- The upright plate of an I-shaped cross member between two deck girders.
- Girder web faces: 940 apart.
- Each girder's flanges are 180 apart, and stand out 15 from its web towards this plate.
- Flats 60 wide and 40 thick, 910 long, lie along the plate's top and bottom edges, 180 apart.
- Behind each girder web, in the same line, stands a 20 mm stiffener.
- Load: 77 kN from a crane-set foot, at mid-span or close beside a girder.
- Welds already run along the girders' inner corners when the member is put in.
- Yearly need: 240.

Getting the plate in decides its ends. It is 940 x 180, and each corner is cut off by 20 mm at 45 degrees. Where it passes between the girder's 15 mm flange lips, it is then at most 170 high, with 5 mm to spare above and below. The same cuts clear the welds in the girder's corners.

At the girder's face 140 mm of height remains. With 20 mm of thickness that is 2,800 mm², so 77 kN gives a mean shear of 27 MPa. At mid-span the complete member sees 77 x 0.94/4 = 18 kN m on 526,000 mm³, or 34 MPa.

Half the thickness would carry the shear; 20 mm matches the stiffeners behind the girder webs, so the force passes straight through. The plate is plasma-cut from S235, like the girders it is welded to.

The model, in CadQuery:

```python
"""Cross web."""

import cadquery as cq

FRAME_H = 260
FLAT_T = 40
GIRDER_X = 595
GIRDER_BOX = 250
WEB_H = FRAME_H - 2 * FLAT_T
CROSS_T = 20
SNIPE = 20


def make_cross_web():
    """Its sniped ends pass the girders' welds, and go in between their flanges with 5 to spare above and below."""
    return (
        cq.Workplane("XY")
        .rect(2 * GIRDER_X - GIRDER_BOX, WEB_H)
        .extrude(-CROSS_T)
        .edges("|Z")
        .chamfer(SNIPE)
    )


result = make_cross_web()
```
